- Top of the box-shaped foot of a small toy crane. It joins the foot's walls and holds the mast upright.
- Datum: the middle of this part; x points to the hook.
- Two long walls stand below it with their middle planes at y = ±27.25 mm. Each has two upward tabs, 10 mm long and 2.5 mm thick and tall, at x = ±20.
- Two short walls cross them at x = ±37.25, without tabs. The wall ends reach x = ±40 and y = ±30.
- The square mast has its axis at x = -10. Its four downward tabs, of the same size, lie at (-15, -18.75) from that axis, running along x, and at the three places found by turning this by 90°.
- Every tab takes a screw with a 4.4 mm head from the far side.
- Load: 0.9 N, 120 mm ahead of the mast, as the crane tips; 18 N there if the foot is held and the winch stalls.
- Indoors; 30,000 a year; pressed together by hand.

The mast pivots on its front face, 20 mm ahead of its axis, and pulls at the two rear tabs, on average 37 mm behind that face. As the crane tips, that pull is 0.9 x 100 / 37 = 2.4 N, little enough for thin sheet. With the foot held and the winch stalled it is 18 x 100 / 37 = 49 N, which needs a test. I make the part from 2.5 mm plywood, as thick as the tabs are tall, so that they end flush and the screw heads clamp on the plate.

It is laser cut, which gives the slots square ends. All eight slots are 2.5 mm wide and 9.91 mm long, 0.09 mm shorter than the tabs, so the foot holds together while the screws go in. A 4.4 mm head laps 0.95 mm over each side of a slot.

The outline is 80 x 60 mm and just covers the wall ends. That leaves 1.5 mm of wood outside the slots for the long walls, which is narrow but carries little. The corners are rounded to 1.5 mm for the hands.

CAD program (FreeCAD, mm):

```python
"""Base top."""

import FreeCAD as App
import Part
from FreeCAD import Vector

T = 2.5
TAB = 10
GRIP = 0.09  # a slot is this much shorter than its tab, and as wide as the sheet, which is sorted to within 0.05
MARGIN = 1.5  # from a slot to the plate's edge
INSET = MARGIN + T / 2
CORNER_R = 1.5
BASE_L = 80
BASE_W = 60
BASE_X = 10  # its centre, ahead of the mast axis
BASE_TAB_PITCH = 40
MAST_W = 40
MAST_TAB_X = (TAB - MAST_W) / 2


def pos(x, y):
    return App.Placement(Vector(x, y, 0), App.Rotation())


MAST_TABS = [
    App.Placement(Vector(0, 0, 0), App.Rotation(Vector(0, 0, 1), 90 * k)) * pos(MAST_TAB_X, (T - MAST_W) / 2)
    for k in range(4)
]


def slots(*places, length=TAB):
    """Cuts a slot for a tab at each place, along its x."""
    global plate
    size = length - GRIP
    slot = Part.makeBox(size, T, 3 * T, Vector(-size / 2, -T / 2, -T))
    for place in places:
        plate = plate.cut(slot.transformed(place.toMatrix()))


plate = Part.makeBox(BASE_L, BASE_W, T, Vector(-BASE_L / 2, -BASE_W / 2, 0))
plate = plate.makeFillet(CORNER_R, [e for e in plate.Edges if e.BoundBox.ZLength > T / 2])

slot_y = BASE_W / 2 - INSET
slots(*(pos(x, y) for x in (-BASE_TAB_PITCH / 2, BASE_TAB_PITCH / 2) for y in (-slot_y, slot_y)))
slots(*(pos(-BASE_X, 0) * place for place in MAST_TABS))

result = plate
Part.show(result)
```
